- Trailing arm for a floor robot's right drive wheel; it also houses the motor and gears.
- Datum: pivot axis in the motor's front face, mm.
- Swings 30° in a fixed sleeve, inboard: Ø34 outside, its face 0.3 inboard, its bore Ø28.9 and narrowing inboard by 0.5° a side, as the cup does; a rib 15.6 aft, 20.5 up ends the drop.
- Motor Ø24.4 × 30.8, inboard, coaxial with the pivot; boss Ø6.4; two M2.5 screws 17 apart.
- Ø2 gear pins: 15.9 aft, 1.4 up; 36.2 aft, 0.8 down. Axle: 57.5 aft, 9 down, in an 8 × 16 × 5 bearing 2 to 7 inboard.
- Gears, tip radii 13.4, 16.6, 18.2, run outboard, under a cover at 12 with three 2.2 screws.
- Tyre Ø70 begins 1 inboard; its hub is hollow there.
- A Ø6.4 spring hooks on 25 above the pivot, 7.5 outboard, and pulls straight aft, 23 N at ride height.
- A switch's lever, its tip 6.9 aft, 25.6 up, 2.4 inboard, is pressed in the last 4° of the drop.
- Up to 36 N at the tyre. Dust, hair.
- 300,000 a year.

A lasting 23 N pull and gear centres that must hold call for a stiff plastic that creeps little, so I mould the arm in PA6-GF30.

The motor's cup doubles as the pivot journal: Ø28.6 outside, 0.3 mm smaller than its bore, and 29 mm long, so the wheel can't rock the arm much. That saves a separate shaft and keeps the motor's mass on the axis.

Outboard is an open tray, with a 2 mm floor and 1.8 mm walls wrapped round the gears. The pins press into 1.98 mm holes. The bearing seat is 15.96 mm, straight for 2.6 mm and then opening, so the bearing starts easily. Its boss reaches into the hollow hub.

The horn is a 3 mm plate with a 4.2 mm pin for the spring. The hook pulls 4.5 mm from the plate: 23 × 4.5 / 7.3 mm³ = 14 MPa, low enough to bear for years. A second, 3 mm pin on the horn works the switch.

At ride height the spring passes over the ear of the cover screw 30 mm aft, and its coils reach down to 21.8 mm above the pivot. With the screw at 19.3 mm the ear would reach 21.8 mm too, and the spring would rub on it. So the screw sits at 18.8 mm and its ear ends at 21.3 mm, 0.5 mm below the coils. I ask the cover's designer to move that screw's hole and ear down 0.5 mm as well, to 18.8 mm.

CAD program (FreeCAD, mm):

```python
"""Right wheel arm. Origin on the datum, y up, z outboard; x runs aft until the last step mirrors the arm, and forward from then on."""

import math
import FreeCAD as App
import Part
from FreeCAD import Vector

WALL = 2
THIN = 1.6
DRAFT = 1
DEEP = 0.6
SIDES = (1, -1)  # left, right
PILOT_S = 1.7
BOSS_S = 4.8
PIN_TIGHT = 1.98
GRIP, PILOT_S_DEEP = 2.6, 5.8  # straight length of a moulded seat; depth of the small pilots
MOTOR_GRIP = 2.5  # under the head of a motor's M2.5 screw, which goes as far again into the motor
AXLE = (57.5, -9)
ARM_W = 12
ARM_CUP_R = 14.3
ARM_CUP_L = 29
ARM_SCREWS = [(-1, -16.3), (30, 18.8), (73, 8)]  # the second one's ear lies 0.5 below the spring
HORN = (0, 25)
DROP_PIN = (-6.4, 25.5)
MOTOR_PINION = (0.5, 12)
WHEEL_GEAR_1, WHEEL_GEAR_2, AXLE_GEAR = ((0.5, 52), (0.6, 14)), ((0.6, 54), (0.8, 13)), (0.8, 44)


def polar(r, angle, at=(0, 0)):
    return at[0] + r * math.cos(math.radians(angle)), at[1] + r * math.sin(math.radians(angle))


def bearing_of(a, b):
    return math.degrees(math.atan2(b[1] - a[1], b[0] - a[0]))


def centres(a, b):
    """Centre distance of two gears."""
    return a[0] * (a[1] + b[1]) / 2


def tip(gear):
    return gear[0] * (gear[1] / 2 + 1)


def between(a, ra, b, rb, side):
    """The point ra from a and rb from b, left (1) or right (-1) of the line from a to b."""
    d = math.dist(a, b)
    return polar(ra, bearing_of(a, b) + side * math.degrees(math.acos((ra * ra + d * d - rb * rb) / (2 * ra * d))), a)


ORIGIN = (0, 0)
WHEEL_PIN_1 = polar(centres(MOTOR_PINION, WHEEL_GEAR_1[0]), 5)
WHEEL_PIN_2 = between(WHEEL_PIN_1, centres(WHEEL_GEAR_1[1], WHEEL_GEAR_2[0]), AXLE, centres(WHEEL_GEAR_2[1], AXLE_GEAR), 1)


def pillar(r, at, z0, z1, draft=DRAFT, start=0, sweep=360):
    """A round solid, or a sector of one, of radius r at z0; it narrows on the way to z1 by the draft."""
    height = abs(z1 - z0)
    end_r = r - height * math.tan(math.radians(draft))
    base = Vector(at[0], at[1], min(z0, z1))
    up = Vector(0, 0, 1)
    if draft:
        low, high = (r, end_r) if z1 > z0 else (end_r, r)
        solid = Part.makeCone(low, high, height, base, up, sweep)
    else:
        solid = Part.makeCylinder(r, height, base, up, sweep)
    if start:
        solid.rotate(base, up, start)  # the seam lies at the start angle
    return solid


def stretched(circles, z0, z1, draft=DRAFT):
    """The outline stretched round circles (x, y, r) that are listed anticlockwise, as a solid that narrows from z0 to z1."""
    normals = [bearing_of(a, b) - math.degrees(math.acos((a[2] - b[2]) / math.dist(a[:2], b[:2]))) for a, b in zip(circles, circles[1:] + circles[:1])]
    sectors = [pillar(c[2], c, z0, z1, draft, normals[k - 1], (normals[k] - normals[k - 1]) % 360) for k, c in enumerate(circles)]

    # the flat-sided core between the sectors
    rings = []
    for z, inset in ((z0, 0), (z1, abs(z1 - z0) * math.tan(math.radians(draft)))):
        ring = []
        for k, c in enumerate(circles):
            for x, y in (polar(c[2] - inset, normals[k - 1], c), c[:2], polar(c[2] - inset, normals[k], c)):
                ring.append(Vector(x, y, z))
        rings.append(ring)
    first, last = rings
    faces = [Part.Face(Part.makePolygon(ring + ring[:1])) for ring in rings]
    for k in range(len(first)):
        faces.append(Part.Face(Part.makePolygon([first[k - 1], first[k], last[k], last[k - 1], first[k - 1]])))
    core = Part.Solid(Part.Shell(faces))
    return core.multiFuse(sectors).removeSplitter()


def boss(points, d, z0, z1, draft=DRAFT):
    return [pillar(d / 2, p, z0, z1, draft) for p in points]


def bore(points, d, z0, z1, draft=0):
    return [pillar(d / 2, p, z0, z1, draft) for p in points]


def seat(points, d, floor, mouth):
    """A seat for a bearing or a pin: straight where it grips, and opening from there to its mouth."""
    grip = floor + math.copysign(GRIP, mouth - floor)
    return bore(points, d, floor, grip) + bore(points, d, grip, mouth, -4)


def motor_screws(at, toward, apart=17):
    return [polar(apart / 2, bearing_of(at, toward) + s * 90, at) for s in SIDES]


def round_gear(at, gear):
    return (*at, tip(gear) + 2.4)


def arm_circles(inset=0):
    pivot = (*ORIGIN, ARM_CUP_R)
    second = round_gear(WHEEL_PIN_2, WHEEL_GEAR_2[0])
    axle = round_gear(AXLE, AXLE_GEAR)
    first = round_gear(WHEEL_PIN_1, WHEEL_GEAR_1[0])
    return [(x, y, r - inset) for x, y, r in (pivot, axle, second, first)]


side = -1

pins = [WHEEL_PIN_1, WHEEL_PIN_2]

# the ears' seams face into the arm
ears = [pillar(BOSS_S / 2 + 0.2, p, 0, ARM_W, DEEP, bearing_of(p, inner)) for p, inner in zip(ARM_SCREWS, (ORIGIN, WHEEL_PIN_2, AXLE))]
arm = stretched(arm_circles(), 0, ARM_W, DEEP).multiFuse(ears).removeSplitter()
arm = arm.fuse(stretched([(0, 10, 5), (*HORN, 3.1), (*DROP_PIN, 1.9)], 0, WALL + 1, 0))  # the horn takes the spring and meets the lower stop
arm = arm.multiFuse(boss([HORN], 4.2, WALL, ARM_W) + boss([DROP_PIN], 3, 0, -4.5)).removeSplitter()
arm = arm.cut(stretched(arm_circles(THIN + 0.2), ARM_W, WALL, DEEP))
arm = arm.multiFuse(boss([ORIGIN], 2 * ARM_CUP_R, 0, -ARM_CUP_L, 0.5)).removeSplitter()  # the motor's cup is the pivot's journal
arm = arm.cut(bore([ORIGIN], 24.7, 0, -ARM_CUP_L, -0.5))

# Holes for a motor's boss and its two screws, which stand square to the first gear, on pads that reach to their heads.
screws = motor_screws(ORIGIN, WHEEL_PIN_1)
arm = arm.multiFuse(boss(screws, 5, WALL, MOTOR_GRIP, 0)).removeSplitter()
arm = arm.cut(bore([ORIGIN], 6.5, 0, WALL) + bore(screws, 2.7, 0, MOTOR_GRIP))

arm = arm.multiFuse(boss([AXLE], 20.4, 0, -7)).removeSplitter()
for tool in seat([AXLE], 15.96, -2, -7):  # 688 bearing
    arm = arm.cut(tool)
arm = arm.cut(bore([AXLE], 13, -2, WALL, DRAFT))

arm = arm.multiFuse(boss(pins, 4.4, WALL, WALL + 0.3, 0))
arm = arm.multiFuse(boss([WHEEL_PIN_2], 4.2, 0, -1.2)).removeSplitter()  # stops this pin; the fixed sleeve's face stops the other
arm = arm.cut(bore(pins, PIN_TIGHT, 0, WALL + 1))

# Pilots from the rim; tall bosses are cored from behind.
arm = arm.cut(bore(ARM_SCREWS, PILOT_S + 0.1, ARM_W, ARM_W - PILOT_S_DEEP, DRAFT))
arm = arm.cut(bore(ARM_SCREWS, 2.2, 0, ARM_W - PILOT_S_DEEP - 1.4, DRAFT))
arm = arm.removeSplitter()

if side < 0:
    arm = arm.mirror(Vector(0, 0, 0), Vector(1, 0, 0))

result = arm
Part.show(result)
```
